A small hydraulic ram opens and shuts the front flap of a flail head. Its rear eye is pinned between two of these parts.
- Pin: M16 bolt with a plain shank, 38 mm above the flat plate on which the parts are fixed.
- The ram's eye is 31 mm wide and 34 mm in diameter. The parts stand either side of it with 32 mm between them.
- The plate ends 32 mm ahead of the pin; behind it there is ample room.
- The ram lies nearly level and points forward. Its valve opens at 40 bar, which gives 3.2 kN pushing and 2.0 kN pulling.
- The eye turns by some 8 degrees on the pin.
- 300 a year, in wet chaff.

Each lug takes half of the ram's push, 1.6 kN. That is little for steel, so the shape follows from welding and fit. The lug is laser-cut from 8 mm S355. The pin presses on it with 1,600 / (16 × 8) = 12.5 MPa.

When the ram pushes forward, it tips the lug backward. The foot therefore reaches 50 mm behind the pin and only 28 mm ahead, which also leaves 4 mm of plate for the weld at the front. On this 78 mm foot the moment of 1.6 kN × 38 mm causes under 8 MPa.

The hole is 16.4 mm, so the bolt passes both lugs after welding without reaming. The top is 22 mm above the pin, with 18 mm radii at its corners, and keeps nearly 14 mm of metal over the hole. The outline is flat and has no handed features, so both sides use the same piece.

The part in FreeCAD (millimetres):

```python
"""Flap ram lug."""

import FreeCAD as App
import Part
from FreeCAD import Vector

BRIDGE_W = 161
FLAP_RAM_BASE = (690, 207)


def make_flap_ram_lug():
    foot = BRIDGE_W + 8 - FLAP_RAM_BASE[1]
    points = [Vector(-50, foot, 0), Vector(28, foot, 0), Vector(22, 22, 0), Vector(-20, 22, 0)]
    outline = Part.Face(Part.makePolygon(points + points[:1]))
    p = outline.extrude(Vector(0, 0, 8))
    top_corners = [e for e in p.Edges if e.BoundBox.ZLength > 7.9 and e.CenterOfMass.y > 21.9]
    p = p.makeFillet(18, top_corners)
    return p.cut(Part.makeCylinder(16.4 / 2, 10, Vector(0, 0, -1)))


result = make_flap_ram_lug()
Part.show(result)
```
